An insulator carries two supply bars through the end wall of an outdoor case. Its joint with the wall must keep out water jets (IP65). Design the seal between them.

- Datum: the middle of the wall's opening, which is 39.1 × 7.9 mm.
- A spigot of 37.6 × 6.4 mm passes through the opening, on the same centre.
- Wall and insulator are flat and parallel. Stops hold them 1.35 mm apart once two M3 screws are tight.
- The stops' inner faces are 45.6 mm apart, centred. The insulator's lower edge is 7.5 mm below the datum; above there is more room.
- The insulator may settle up to 0.5 mm up or down before it is tightened.
- The screws' holes are blind and need no sealing.
- 50,000 a year.

Two small screws on a plastic flange can't press a hard gasket evenly, so I use closed-cell silicone sponge. At 2 mm thick it is squeezed by a third in the 1.35 mm gap, and the stops, not the screws, decide that.

The strip is 45.4 × 14.4 mm, which fits between the stops and stays above the flange's lower edge. Its window is 38.2 × 7.0 mm, 0.3 mm clear of the spigot all round, so it slips on without stretching and travels with the insulator as that finds its height.

Against the wall, whose opening is larger than the window, a band of at least 3.1 mm bears on metal; with the insulator 0.5 mm off centre and the strip hanging 0.3 mm off on its spigot, 2.4 mm is left. The sponge itself is 3.6 mm wide beside the window, enough to be cut cleanly from sheet on a steel-rule die. Corners are rounded, 2 mm outside and 1 mm in the window.

The part in FreeCAD (millimetres):

```python
"""Input seal, flat on the wall: X runs across, Y up. The datum, the middle of the wall's opening, is at (0, 10, 0)."""

import FreeCAD as App
import Part
from FreeCAD import Vector

BOARD_TOP = 12
FOAM_T = 2
BUS_T = 4
IN_BAR_Z = BOARD_TOP - BUS_T
IN_SPIGOT = (37.6, 6.4)
IN_SPIGOT_Z = IN_BAR_Z + BUS_T / 2
IN_SEAL_W = 45.4
IN_SEAL_ZS = (2.8, 17.2)

width = IN_SEAL_W
zs = IN_SEAL_ZS
spigot = IN_SPIGOT
spigot_z = IN_SPIGOT_Z


def rounded_block(w, h, y, r):
    """A block FOAM_T thick on z = 0, centred on (0, y), its upright edges rounded to r."""
    block = Part.makeBox(w, h, FOAM_T, Vector(-w / 2, y - h / 2, 0))
    upright = [e for e in block.Edges if abs(e.tangentAt(e.FirstParameter).z) > 0.99]
    return block.makeFillet(r, upright)


window = rounded_block(spigot[0] + 0.6, spigot[1] + 0.6, spigot_z, 1)

result = rounded_block(width, zs[1] - zs[0], sum(zs) / 2, 2).cut(window)
Part.show(result)
```
